- Upright at the undriven end of a welding positioner's tilt axis.
- Datum: tilt axis at the upright's inner face; y level toward the robot, z up.
- Foot: welded to a floor plate with its top at z = −415, which spans y = −170 to 310.
- Tie beam: tube, 120 wide × 80 high, welded to the inner face at y = 225, z = −375. Cables enter it through a 40 mm bush.
- Bearing housing: 198 mm drum on the inner face, six M8 threads on 170 mm, with heavy washers of 21 mm outside. It must be able to shift 2 mm any way before it is tightened. The 110 mm bearing goes in from outside; it aligns itself and can slide along its bore.
- Outer face: 144 mm cap, four M4 on 131 mm; connector bracket, two M6 at y = 74, z = −145 and −205. A cable clip needs one M6 on the edge away from the robot.
- Load: 2.5 kN down, 38 mm inside the inner face.
- 400 a year.

Because the housing can be shifted, and its bearing aligns itself and slides, this upright needs no accurate bore or machined face. It can be one laser-cut plate of S235, drilled and tapped while flat, then welded.

I take 25 mm plate. Below the head, its narrowest part is 145 mm wide. The load acts 50 mm from the plate's middle, so it bends it with 125 N m: 125,000/(145 × 25²/6) = 8 MPa. The thickness also gives the M6 in the edge enough metal.

The head is round, 200 mm across, and backs the whole drum. Its six holes are 12 mm for M8 screws, which gives the 2 mm of shift, and the heavy washers bridge them. The 116 mm opening lets the bearing through and still leaves metal for the cap's M4 threads.

At the bottom the plate spreads from y = −150 to 295. Toward the robot it rises 10 mm above the beam, so the beam can be welded along its top and both sides. A 40 mm hole leads the cables into it.

CAD program (build123d, mm):

```python
"""Idler stand. The origin is the tilt axis at the inner face; here x points away from the robot, y up, and z through the plate to its outer face."""

import math
from dataclasses import dataclass, replace
from build123d import *

X, Y, Z = Vector(1, 0, 0), Vector(0, 1, 0), Vector(0, 0, 1)
TILT_Z = 435
STOCK = 2  # on the machined faces of castings
LEAD = 0.5  # chamfer on seats, spigots and shaft ends
THREADS = {3: (0.5, 2.5, 3.4, 6.5), 4: (0.7, 3.3, 4.5, 8), 5: (0.8, 4.2, 5.5, 10), 6: (1, 5, 6.6, 11), 8: (1.25, 6.8, 9, 14),
           10: (1.5, 8.5, 11, 18), 12: (1.75, 10.2, 13.5, 20), 16: (2, 14, 18, 26), 20: (1.5, 18.5, 22, 33)}
POINT = math.tan(math.radians(20))  # height of a 140 degree drill point over its radius


def on(origin, normal):
    """The plane of a face whose normal points out of the metal."""
    return Plane(origin, x_dir=Y if abs(Vector(normal).X) > 0.9 else X, z_dir=normal)


def up(z, x=0, y=0):
    return on((x, y, z), Z)


def down(z, x=0, y=0):
    return on((x, y, z), -Z)


def circle_of(diameter, count, start=0):
    return at_angles(diameter, [start + 360 * k / count for k in range(count)])


def at_angles(diameter, angles):
    return [(diameter / 2 * math.cos(math.radians(a)), diameter / 2 * math.sin(math.radians(a))) for a in angles]


def corners_of(width, height):
    return [(i * width / 2, j * height / 2) for i, j in ((1, 1), (-1, 1), (-1, -1), (1, -1))]


def outline(*corners):
    """A face through corners (u, v) or (u, v, radius)."""
    runs = []
    for before, corner, after in zip(corners[-1:] + corners[:-1], corners, corners[1:] + corners[:1]):
        here, radius = Vector(*corner[:2]), corner[2] if len(corner) > 2 else 0
        a, b = ((Vector(*p[:2]) - here).normalized() for p in (before, after))
        half = math.radians(a.get_angle(b)) / 2
        reach = radius / math.tan(half)
        runs.append([here + a * reach, here + (a + b).normalized() * (radius / math.sin(half) - radius), here + b * reach] if radius else [here])
    edges = []
    for run, following in zip(runs, runs[1:] + runs[:1]):
        if len(run) == 3:
            edges.append(Edge.make_three_point_arc(*run))
        if (run[-1] - following[0]).length > 1e-6:
            edges.append(Edge.make_line(run[-1], following[0]))
    face = Face(Wire(edges))
    return face if face.normal_at().Z > 0 else -face


def rounded_rectangle(width, height, radius):
    if width == height == 2 * radius:
        return Face(Wire.make_circle(radius))
    return outline(*[(u, v, radius) for u, v in corners_of(width, height)])


def disc(diameter):
    return rounded_rectangle(diameter, diameter, diameter / 2)


def prism(face, plane, height, taper=0, mode=Mode.ADD):
    """Extrudes a sketch from a plane; with taper it narrows as it goes."""
    if taper:
        return loft([plane * face, plane.offset(height) * inset(face, abs(height) * math.tan(math.radians(taper)))], ruled=True, mode=mode)
    return extrude(plane * face, height, dir=plane.z_dir, mode=mode)


def inset(face, distance):
    smaller = Face(face.outer_wire().offset_2d(-distance))
    return smaller if smaller.normal_at().Z > 0 else -smaller


def spun(profile):
    """The solid of a profile (radius, z) or (radius, z, corner radius) about the z axis."""
    return Solid.revolve(Plane.XZ * outline(*profile), 360, Axis.Z)


@dataclass(frozen=True)
class Cut:
    """A machined feature, square to the face it starts from."""
    face: Plane

    def at(self, place):
        return replace(self, face=Plane(place * self.face.location))

    @property
    def places(self):
        return [self.face.location * Pos(*p) for p in self.points]

    def spread(self, solid):
        return [solid.moved(place) for place in self.places]


@dataclass(frozen=True)
class Bore(Cut):
    """Round steps (diameter, depth), widest first; a third value "fit" marks a seat with a lead-in. Metal up to above is cleared too."""
    steps: list
    above: float = STOCK + 1
    points: tuple = ((0, 0),)

    def solids(self):
        profile, top = [(0, self.above)], None
        for d, depth, *fit in self.steps:
            if fit:
                mouth = top or 0
                profile += [(d / 2 + LEAD, self.above)] * (top is None) + [(d / 2 + LEAD, mouth), (d / 2, mouth - LEAD)]
            else:
                profile.append((d / 2, self.above if top is None else top))
            profile.append((d / 2, top := -depth))
        return self.spread(spun(profile + [(0, top)]))


@dataclass(frozen=True)
class Holes(Cut):
    """Drilled holes. kind: "drill", "ream" or "tap"; sunk: a counterbore (diameter, height above the face); cone: the diameter of a countersink."""
    points: list
    d: float
    depth: float
    kind: str = "drill"
    through: bool = False
    sunk: tuple = ()
    above: float = 0
    point: float = POINT
    cone: float = 0

    @property
    def drill(self):
        return THREADS[self.d][1] if self.kind == "tap" else self.d

    @property
    def drilled(self):
        return self.depth + (2.5 * THREADS[self.d][0] if self.kind == "tap" and not self.through else 0)

    def solids(self):
        r, core = self.d / 2, self.drill / 2
        head = [(0, self.sunk[1]), (self.sunk[0] / 2, self.sunk[1]), (self.sunk[0] / 2, 0), (r, 0)] if self.sunk else [(0, self.above), (r, self.above)]
        if self.cone:
            head = [(0, self.above), (self.cone / 2 + self.above, self.above), (r, r - self.cone / 2)]
        foot = [(core, -self.depth), (core, -self.drilled)] if self.drilled > self.depth else []
        return self.spread(spun(head + [(r, -self.depth)] + foot + [(0, -self.drilled - (0 if self.through else core * self.point))]))

    def listed(self):
        """As the threads of a piece."""
        place = lambda p, z: list((self.face.location * Pos(*p, z)).position)
        return [{"male": False, "d": self.d, "pitch": THREADS[self.d][0], "from": place(p, 0), "to": place(p, -self.depth)} for p in self.points]


@dataclass(frozen=True)
class Screws(Cut):
    """A pattern of screws whose heads bear on face; grip is what they clamp."""
    points: list
    d: int
    length: float
    grip: float
    kind: str = "ISO4762"

    def clearance(self, sunk=0, depth=0):
        return Holes(self.face, self.points, THREADS[self.d][2], depth or self.grip, through=True, sunk=(THREADS[self.d][3], sunk) if sunk else ())

    def tapped(self, through=0):
        return Holes(self.face.offset(-self.grip), self.points, self.d, through or self.length - self.grip + 2 * THREADS[self.d][0], "tap", bool(through))

    @property
    def size(self):
        return f"{self.kind} M{self.d}x{self.length}"


@dataclass(frozen=True)
class Dowels(Cut):
    """Pins across a joint, in reamed holes on both sides: seated to depth behind face, and standing out into its mate."""
    points: list
    d: float
    length: float
    depth: float

    @property
    def places(self):
        return [self.face.location * Pos(*p, -self.depth) for p in self.points]

    def seats(self, through=0):
        return Holes(self.face, self.points, self.d, through or self.depth, "ream", bool(through))

    def mates(self, through=0):
        return Holes(Plane(self.face.location * Rot(180, 0, 0)), [(u, -v) for u, v in self.points], self.d, through or self.length - self.depth + 1, "ream", bool(through))

    @property
    def size(self):
        return f"ISO2338 {self.d}x{self.length}"


def zero_mark(point, normal):
    """A drilled dot. It lines up with the one on the next link at the joint's zero, from which the encoder's turns are counted again."""
    return Holes(on(point, normal), [(0, 0)], 3, 1.5, above=1, point=math.tan(math.radians(31)))


def cut(*features):
    """Takes machined features out of the piece that is being built."""
    for feature in features:
        add(feature.solids(), mode=Mode.SUBTRACT)


def pierce(plane, points, shape, depth):
    """Holes of one shape, from a face into the metal."""
    for p in points:
        prism(Pos(*p) * shape, plane, -depth, mode=Mode.SUBTRACT)


@dataclass(frozen=True)
class Reducer:
    """A two-stage cycloidal reducer with its own main bearings. The carrier's face is at z = 0 and the motor lies toward +z."""
    outside: int
    pilot: int
    nose: int
    carrier: int
    length: int
    flange: tuple
    case_circle: int
    case_screw: int
    case_count: int
    output_circle: int
    output_screw: int
    crank_circle: int
    motor_z: int
    bore: int = 0

    def case_screws(self, length):
        """From the output side, into the housing behind the flange."""
        return Screws(down(self.flange[0]), circle_of(self.case_circle, self.case_count, 180 / self.case_count), self.case_screw, length, self.flange[1] - self.flange[0])

    def output_screws(self, length, grip):
        return Screws(down(-grip), circle_of(self.output_circle, 8, 22.5), self.output_screw, length, grip)

    def dowels(self, length=24):
        """They clock the driven link on the carrier, and share its torque with the screws."""
        return Dowels(down(0), at_angles(self.output_circle, (90, 270)), self.output_screw, length, 12)

    def output_seat(self):
        return Bore(up(SPIGOT), [(self.carrier, SPIGOT, "fit")])


SPIGOT = 4  # how far a carrier enters the link that it drives
LARGE = Reducer(183, 156, 152, 132, 70, (24, 44), 170, 8, 12, 104, 10, 70, 112)  # 600 N m, shoulder and tilt axes
PANEL_PLATE = 4


def plate(face, t, *openings, holes=()):
    """A flat piece; openings: (points, shape) for each kind that the laser cuts; holes: those that are drilled."""
    with BuildPart() as piece:
        prism(face, Plane.XY, t)
        for points, shape in openings:
            pierce(up(t), points, shape, t)
        cut(*holes)
    return piece.part


STAND_IN = 284
STAND_PLATE = 25
STAND_HEAD = 100
FOOT_PLATE = 20
BEAM = (120, 80)
BEAM_Y = 225
STAND_LOW, STAND_HEEL, STAND_TOE = FOOT_PLATE - TILT_Z, 295, -150
STAND_WAIST = (-STAND_HEAD, -30, STAND_HEAD), (-45, -140, 120), (-45, -300, 120)
STAND_FRONTS = {1: [(-STAND_HEAD, -300, 150)], -1: STAND_WAIST}
STAND_FACES = {way: on((way * STAND_IN, 0, 0), X * way).location * Rot(0, 0, 90 - 90 * way) for way in (1, -1)}  # the inner faces; y is up
STAND_CLAMP_HOLES = Holes(up(STAND_PLATE), [(u, v - 160) for u, v in corners_of(140, 60)], 9, STAND_PLATE, through=True)
IDLER_BEARING = (60, 110, 28)
IDLER_WASHER = (8.4, 21, 4)
IDLER_HOUSING_SCREWS = Screws(up(STAND_PLATE + IDLER_WASHER[2]), circle_of(170, 6), 8, 45, STAND_PLATE + IDLER_WASHER[2])
IDLER_CAP_SHEET = 2
IDLER_CAP_SCREWS = Screws(up(STAND_PLATE + IDLER_CAP_SHEET), circle_of(131, 4, 45), 4, 10, IDLER_CAP_SHEET, "ISO7380")
BEAM_Z, STAND_WAY = STAND_LOW + BEAM[1] / 2, 40
OUTLET = on((-STAND_IN - STAND_PLATE, 40, -175), -Y).location  # the connector bracket's face
OUTLET_SCREWS = Screws(on((-PANEL_PLATE, 0, -34), -X), [(-30, 0), (30, 0)], 6, 12, PANEL_PLATE)
WAIST_ENDS = [Vector(-y, z, STAND_PLATE / 2) for y, z, _ in STAND_WAIST[:2]]
STAND_SCREW = Screws(on((WAIST_ENDS[0] + WAIST_ENDS[1]) / 2, (WAIST_ENDS[0] - WAIST_ENDS[1]).cross(Z)), [(0, 0)], 6, 10, 0, "ISO7380")  # shuts the thread for a clip of the controller's cable
STAND_OPENINGS = {1: LARGE.pilot - 6, -1: IDLER_BEARING[1] + 6}
STAND_HOLES = {1: [STAND_CLAMP_HOLES, zero_mark((0, STAND_HEAD, 8), Y)],
               -1: [Holes(up(STAND_PLATE), IDLER_HOUSING_SCREWS.points, 12, STAND_PLATE, through=True), IDLER_CAP_SCREWS.tapped(), OUTLET_SCREWS.tapped().at(STAND_FACES[-1].inverse() * OUTLET), STAND_SCREW.tapped()]}


def stand_blank(way):
    r, shoulder = STAND_HEAD, STAND_LOW + BEAM[1] + 10
    side = [(r, r, r), (-r, r, r), *STAND_FRONTS[way], (STAND_TOE, STAND_LOW), (STAND_HEEL, STAND_LOW), (STAND_HEEL, shoulder, 20), (r, shoulder, 120)]
    return plate(outline(*[(way * y, *rest) for y, *rest in side]), STAND_PLATE, ([(0, 0)], disc(STAND_OPENINGS[way])), ([(way * BEAM_Y, BEAM_Z)], disc(STAND_WAY)))


def stand(way, *cuts):
    with BuildPart() as piece:
        add(stand_blank(way))
        cut(*STAND_HOLES[way], *cuts)
    return piece.part


result = stand(-1)
```
